Each rotor of a small drone turns on a shaft that ties the gear wheel below to the propeller's hub above. Its lift tries to pull the shaft up and out.

Heights from the wheel's lower face:
- Wheel: nylon, bore 2.02 mm, 0 to 4.3 mm. It must neither slip nor slide down the shaft.
- Bushes: oiled bronze, bore 2.00 mm, at 4.5 to 6.5 and 20.3 to 22.3 mm.
- Hub: nylon, from 22.6 mm up, with a blind bore of 1.62 mm, 6.3 mm deep. It is pressed on last, and the shaft's end must stop it at that height.
- A cover's floor lies 1.0 mm below the wheel, and the rotor floats 0.3 mm downward.
- Torque 7 mN m, lift 0.45 N, 5,800 rpm.
- Damp air now and then.

Needed: 400,000 a year.

Lift has to pass from the shaft to the wheel without relying on a press fit, so the shaft has a head, 3.2 mm across and 0.5 mm thick, under the wheel. Cold heading forms it from wire, which suits 400,000 a year far better than turning. Stainless 304 needs no plating in the bushes.

The diameters step down from the head so that everything goes on from one end. A knurled 2.1 mm seat grips the wheel by 0.08 mm. The running length is ground to 1.96 mm, 0.04 mm under the bushes' bore, and reaches from 4.0 to 22.3 mm, through both bushes. A knurled 1.7 mm tip grips the hub.

The tip ends at 28.9 mm, and the hub's floor stops there, so the shaft's length sets the float. Torque gives only 16 × 7 / (π × 1.7³) = 7 MPa in the tip. The head leaves 0.5 mm above the cover, and 0.2 mm with the rotor fully down. A head 0.7 mm thick would leave 0.3 mm, just the downward float, and nothing for tolerances: a cover 0.1 mm high would rub on the turning head before the hub comes down on its bush. The thin head is strong enough, as lift shears it with only 0.45 / (π × 2.1 × 0.5) = 0.14 MPa.

The part in FreeCAD (millimetres):

```python
"""Rotor shaft."""

import FreeCAD as App
import Part
from FreeCAD import Vector

POD_TOP_Z = 37
SHAFT_D, SHAFT_Z, SHAFT_HEAD, SHAFT_SEAT_D, SHAFT_TIP_D, SHAFT_TOP_Z = 1.96, 15, (3.2, 0.5), 2.1, 1.7, 43.9  # the thin head clears the cover by 0.2 with the rotor fully down
BUSH_PROUD = 0.3
TUBE_Z = 19.8
FLOAT_UP, FLOAT_DOWN = 0.2, 0.3  # of the rotor
HUB_TOP_Z = TUBE_Z - BUSH_PROUD - FLOAT_UP
STEM_Z = POD_TOP_Z + BUSH_PROUD + FLOAT_DOWN


def make_rotor_shaft():
    """From the face of its head. The knurls under the wheel and under the rotor hub are not drawn: both seats are plain, at the diameter over the knurl."""
    points = [Vector(x, 0, z) for x, z in shaft_profile()]
    profile = Part.Face(Part.makePolygon(points + points[:1]))
    return profile.revolve(Vector(0, 0, 0), Vector(0, 0, 1), 360)


def shaft_profile(journal_d=SHAFT_D):
    r, seat, tip, (head_d, head_h) = journal_d / 2, SHAFT_SEAT_D / 2, SHAFT_TIP_D / 2, SHAFT_HEAD
    hub, step, top = HUB_TOP_Z - SHAFT_Z - 0.5, STEM_Z - SHAFT_Z, SHAFT_TOP_Z - SHAFT_Z
    return [(0, -head_h), (head_d / 2 - 0.2, -head_h), (head_d / 2, 0.2 - head_h), (head_d / 2, 0), (seat, 0), (seat, hub), (r, hub + 0.2), (r, step - 0.3), (tip, step), (tip, top - 0.3), (tip - 0.2, top), (0, top)]


result = make_rotor_shaft()
Part.show(result)
```
